Two sealed 6006 bearings (30 × 55 × 13 mm) carry a 30 mm stainless shaft in an outdoor instrument, from −25 to +40 °C. An aluminium spacer of 50 mm bore holds their outer rings 67 mm apart. We need the piece between the inner rings, which are 38 mm across: when the shaft's lock nut clamps the stack, it must preload the pair by letting the inner rings come closer than the outer ones. The difference is the pair's measured end play plus 0.02 mm, nominally 0.1 mm in all. It carries the nut's full clamp load and turns with the shaft; 80 are needed a year.

The length does the work here: 67 − 0.1 = 66.9 mm nominal, faced to suit each measured pair. That calls for a plain turned ring, with the second end faced in its own set-up once the end play is known.

I choose 6061, because the outer spacer is aluminium too. A steel ring would grow 67 × 11e-6 × 65 = 0.05 mm less over the temperature range, more than twice the 0.02 mm that is left to preload the pair once its end play is taken up.

The bore is 30.1 mm, so it slides over the shaft without locating on it. The outside is 36 mm, inside the 38 mm inner rings, so it can't touch the seals, and 7 mm clear of the outer spacer all round. The chamfered ends still have 258 mm², so each kilonewton of clamp load gives only 3.9 MPa. Both ends of the bore are chamfered 0.5 mm, which helps it onto the shaft.

The part in build123d (millimetres):

```python
"""Shaft spacer. The nut clamps wheel, hub and inner rings solid on it, and so preloads the two bearings against each other."""

from build123d import *

MAIN_BEARING, BEARING_Z = (30, 55, 13), (2, 82)  # 6006-2RS, 80 apart
PRELOAD = 0.1  # the shaft spacer is faced shorter than the bearing spacer, by the pair's measured end play and 0.02


def section(*corners):
    """Half section of a turned piece, from corners (diameter, z) or (diameter, z, chamfer)."""
    plain_corners, points = [Vector(c[0] / 2, c[1]) for c in corners], []
    for k, (corner, at) in enumerate(zip(corners, plain_corners)):
        beside = (plain_corners[k - 1], plain_corners[(k + 1) % len(corners)])
        points += [at + (other - at).normalized() * corner[2] for other in beside] if len(corner) > 2 else [at]
    return outline([(p.X, p.Y) for p in points], Plane.XZ)


def outline(corners, plane=Plane.XY):
    """Closed outline through corners (u, v) or (u, v, radius)."""
    turn = sum(a[0] * b[1] - a[1] * b[0] for a, b in zip(corners, [*corners[1:], corners[0]]))
    with BuildSketch(plane) as sketch:
        Polygon(*[c[:2] for c in (corners if turn > 0 else corners[::-1])], align=None)
        for u, v, radius in [c for c in corners if len(c) > 2]:
            fillet(sketch.vertices().sort_by_distance((u, v, 0))[0], radius)
    return sketch.sketch


SPACER_L = BEARING_Z[1] - BEARING_Z[0] - MAIN_BEARING[2]

bore, length = MAIN_BEARING[0] + 0.1, SPACER_L - PRELOAD
with BuildPart() as spacer:
    revolve(section((bore, 0, 0.5), (36, 0), (36, length), (bore, length, 0.5)), Axis.Z)

result = spacer.part
```
